Links in pairs join a sliding collar to the arms of a gear puller, one on each side of the arm. Moving the collar swings the arms.

With the jaws closed, measured from the collar's bolt:
- The arm's bolt is 174.5 mm ahead and 34.1 mm further from the tool's axis. Both bolts have 16.9 mm shoulders.
- Collar lug and arm are both 18 mm thick, so the link can run flat along them.
- A hand-turned ring nut lies between the links and the axis, from 17.6 to 50.6 mm ahead. Its surface is 16.5 mm nearer the axis than the bolt. Fingers need 25 mm between link and nut at the nut's front edge.

The pair pulls with up to 100 kN in this position, and pushes with about 50 kN on large work, or 140 kN if the work sticks with the arms wide open. The tool lives outdoors. 6,000 links a year.

A straight link would be the strongest, but one this wide leaves only 10 mm beside the nut's front edge. I run the link straight for 109 mm from the arm's bolt, then bend it through 55 degrees on an 80 mm radius down to the collar. That opens the gap to about 31 mm.

The centreline now lies up to 22.4 mm off the line between the bolts, so each link's 50 kN also bends it. In a section of 31 × 10 mm that makes 161 MPa of tension and 700 MPa of bending, which the curve raises to about 800 MPa at its inner edge. The material is therefore 42CrMo4 hardened to 45 HRC, with a yield near 1,300 MPa. Sticking work puts 70 kN on each link and brings about 1,350 MPa there, 4% past the yield. Only the edge yields, as a rectangular section bears about half as much bending again before it gives way, but the link may keep a slight set, so that case needs a proof test.

Both ends are round, with 17 mm holes and 7 mm of steel beside them; there the tension is 357 MPa.

I laser cut the link, finish its holes afterwards and coat it with zinc flake.

CAD program (OpenSCAD, mm):

```openscad
// Link. The origin is at the arm's bolt; with the jaws closed, x runs ahead and y away from the tool's axis.

$fn = 96;

LINK_W = 31;
LINK_T = 10;
LINK_STRAIGHT = 109;
LINK_R = 80;
LINK_BEND = 55;
LINK_EYE = bend_point(LINK_R, LINK_BEND);
LINK_HOLE = 17;

eps = 0.01;

// Point on the bend, at an angle from the end of the straight.
function bend_point(radius, angle) =
    [-LINK_STRAIGHT - radius * sin(angle), -LINK_R + radius * cos(angle)];

module link_outline() {
    half = LINK_W / 2;
    outer = LINK_R + half;
    inner = LINK_R - half;

    polygon(concat(
        [for (a = [0 : 1 : LINK_BEND]) bend_point(outer, a)],
        // round end at the eye
        [for (a = [3 : 3 : 177])
            LINK_EYE + half * [cos(90 + LINK_BEND + a), sin(90 + LINK_BEND + a)]],
        [for (a = [LINK_BEND : -1 : 0]) bend_point(inner, a)],
        // round end at the arm's bolt
        [for (a = [-90 : 3 : 90]) half * [cos(a), sin(a)]]
    ));
}

module link() {
    difference() {
        linear_extrude(LINK_T)
            link_outline();

        for (p = [[0, 0], LINK_EYE])
            translate([p[0], p[1], -eps])
                cylinder(h = LINK_T + 2 * eps, d = LINK_HOLE);
    }
}

link();
```
